- Carries a machine's electrics, about 3 kg, wired on the bench and then put in through a doorway 840 x 450 mm.
- Datum: plate centre, x along, y up, in mm.
- Two uprights behind, each 40 wide, at x = ±375, with M5 threads at y = ±195.
- Controller board at (-230, 120): six standoffs at x -75, 0, 75 and y ±45 from its middle.
- Three motor drivers at x = -30, 75 and 180, y = 120: M4 at ±56 vertically.
- Motor supply at (225, -110): M4 threads in its own base at ±75, ±25.
- Mains filter at (45, -110): M4 at ±38 vertically. Switchgear rail at (-180, -110): M4 at ±150 along.
- Protective earth point near the lower left corner.
- Dry, warm cabinet. 200 a year.

The doorway sets the outline: 800 x 430 mm passes with 20 mm at each end and 10 above and below, and still reaches the uprights' threads.

It is a flat 2 mm sheet, laser cut, with 5 mm corner radii. Galvanised steel needs no paint, so the earth stud and the filter's metal foot touch bare zinc.

Each unit gets the hole that its fixing needs. Drivers, filter and rail are screwed from the front, so the plate has ten 5.4 mm holes for self-clinching M4 nuts. The supply has threads in its own base, so it gets four 4.5 mm clearance holes and is screwed from behind, which bench assembly allows. Six 4.2 mm holes take pressed-in standoffs for the board.

The earth stud has a 4 mm hole at (-320, -185), below the rail. Four 5.5 mm holes meet the uprights.

The part in FreeCAD (millimetres):

```python
"""Backplate."""

import FreeCAD as App
import Part
from FreeCAD import Vector

PLATE = 2
BACKPLATE = (800, 430)
BACKPLATE_HOLES = (750, 390)
BOARD_HOLES = [(x, y) for x in (-75, 0, 75) for y in (-45, 45)]
BOARD_AT = (-230, 120)
DRIVERS_AT, DRIVER_HOLES = [(-30 + 105 * k, 120) for k in range(3)], [(0, -56), (0, 56)]
SUPPLY_AT, SUPPLY_HOLES = (225, -110), [(x, y) for x in (-75, 75) for y in (-25, 25)]
FILTER_AT, FILTER_HOLES = (45, -110), [(0, -38), (0, 38)]
DIN_AT = (-180, -110)
DIN_HOLES = [(-150, 0), (150, 0)]
EARTH_AT = (-320, -185)
CLEAR = {3: 3.4, 4: 4.5, 5: 5.5, 6: 6.6, 8: 9}
CLINCH_HOLE = {3: 4.2, 4: 5.4}


def about(size, middle=0):
    return middle - size / 2, middle + size / 2


def corners(w, h, middle=(0, 0)):
    return [(x, y) for x in about(w, middle[0]) for y in about(h, middle[1])]


def shifted(points, by):
    return [(x + by[0], y + by[1]) for x, y in points]


def pierce(shape, d, points):
    """Round holes through the plate."""
    return shape.cut([Part.makeCylinder(d / 2, PLATE + 2, Vector(x, y, -PLATE - 1)) for x, y in points])


def backplate_screws():
    units = [(DRIVER_HOLES, at) for at in DRIVERS_AT] + [(FILTER_HOLES, FILTER_AT), (DIN_HOLES, DIN_AT)]
    return [p for holes, at in units for p in shifted(holes, at)]


plate = Part.makeBox(*BACKPLATE, PLATE, Vector(-BACKPLATE[0] / 2, -BACKPLATE[1] / 2, -PLATE))
plate = plate.makeFillet(5, [e for e in plate.Edges if e.BoundBox.ZLength > PLATE / 2])
plate = pierce(plate, CLEAR[5], corners(*BACKPLATE_HOLES))
plate = pierce(plate, CLEAR[4], shifted(SUPPLY_HOLES, SUPPLY_AT))
plate = pierce(plate, 4.2, shifted(BOARD_HOLES, BOARD_AT))
plate = pierce(plate, CLINCH_HOLE[4], backplate_screws())
plate = pierce(plate, 4, [EARTH_AT])

result = plate
Part.show(result)
```
